- Where a turbine's shaft leaves the wet casing, spray must not follow it to the bearing. This is the lower part of a contactless seal; the upper part sits on the removable hood, over a 2 mm gasket.
- Datum: the middle of the runner's chamber, along the shaft.
- The shaft is 116 mm thick here and turns at 1000 rpm, or 1800 at runaway. A flinger on it, 176 mm in diameter, reaches from 236 to 258 mm. Both lift straight up.
- The deck edges lie 165 mm to each side, with their tops 10 mm below the axis. The chamber's opening ends at 220 mm.
- The bearing's trough, 316 mm outside, butts on at 275 mm.
- The water thrown off must return to the runner's side.
- One at each end of the casing: 80 a year.

The seal has to work without touching the shaft, so it is a labyrinth: two lips with a chamber between them for the flinger. The ring is flame-cut from S235 and turned. It gets its final bore in line on the welded casing, because welding would upset a gap of 1 mm.

Both lips are 12 mm thick and bored 118 mm, 1 mm clear of the shaft all round. The chamber is 190 mm in diameter and 31 mm long. That leaves the flinger 7 mm at its rim, and 4 and 5 mm at its ends.

A 20 mm hole through the runner-side lip, 84 mm below the axis, comes within 1 mm of the chamber's floor and leads the water back.

The ring ends 10 mm below the axis, flush with the decks, so the gasket meets no step and the shaft lifts out. Its outside of 330 mm leaves a 7 mm ledge for the trough's weld.

The part in build123d (millimetres):

```python
"""Lower seal ring. Faced flush with the deck, so that the hood meets no step.

Drawn upside down: Y points down from the shaft's axis. z = 0 is the runner-side face, 220 from the brief's datum, and Z runs toward the bearing.
"""

from build123d import *

DECK_TOP = 870
AXIS_Z = 880
DRAIN_D = 20
CHAMBER_R = 95
CHAMBER_DRAIN_R = 84
LIP_T = 12
SEAL_RING_R, SEAL_RING_L = 165, 55
GASKET_T = 2
RING_JOINTS = (DECK_TOP + GASKET_T - AXIS_Z, AXIS_Z - DECK_TOP)
FLINGER_BORE = 116
LIP_BORE = FLINGER_BORE + 2
UP_FROM = (Align.CENTER, Align.CENTER, Align.MIN)


def outline(points, plane=Plane.XY):
    """A closed sketch through points; a third number rounds that corner, or chamfers it if it is negative."""
    with BuildSketch(plane) as sketch:
        Polygon(*[p[:2] for p in points], align=None)
        for x, y, size in (p for p in points if any(p[2:])):
            (fillet if size > 0 else chamfer)(sketch.vertices().sort_by_distance((x, y, 0))[0], abs(size))
    return sketch.sketch


def turned(*points, mode=Mode.ADD):
    """Revolves a half section of (radius, z) points about Z."""
    revolve(outline(points, Plane.XZ), Axis.Z, mode=mode)


def rounds(places, d, start, end, plane=Plane.XY, mode=Mode.ADD):
    """Cylinders at places on a plane, from start to end along its normal."""
    with Locations(*[plane.location * Pos(x, y, min(start, end)) for x, y in places]):
        Cylinder(d / 2, abs(end - start), align=UP_FROM, mode=mode)


def holes(places, d, start, end, plane=Plane.XY):
    rounds(places, d, start, end, plane, Mode.SUBTRACT)


FROM_ABOVE = Plane.ZX  # places are (z, x), depths run along Y


def seal_ring(joint):
    """Part of the labyrinth chamber round a flinger, from its joint face on."""
    lip, far_lip = LIP_BORE / 2, SEAL_RING_L - LIP_T
    turned((lip, 0), (SEAL_RING_R, 0), (SEAL_RING_R, SEAL_RING_L), (lip, SEAL_RING_L), (lip, far_lip), (CHAMBER_R, far_lip), (CHAMBER_R, LIP_T), (lip, LIP_T))
    split(bisect_by=FROM_ABOVE.offset(joint))


with BuildPart() as half:
    seal_ring(RING_JOINTS[1])
    holes([(0, CHAMBER_DRAIN_R)], DRAIN_D, 0, LIP_T)  # leads the thrown-off water back inside

result = half.part
```
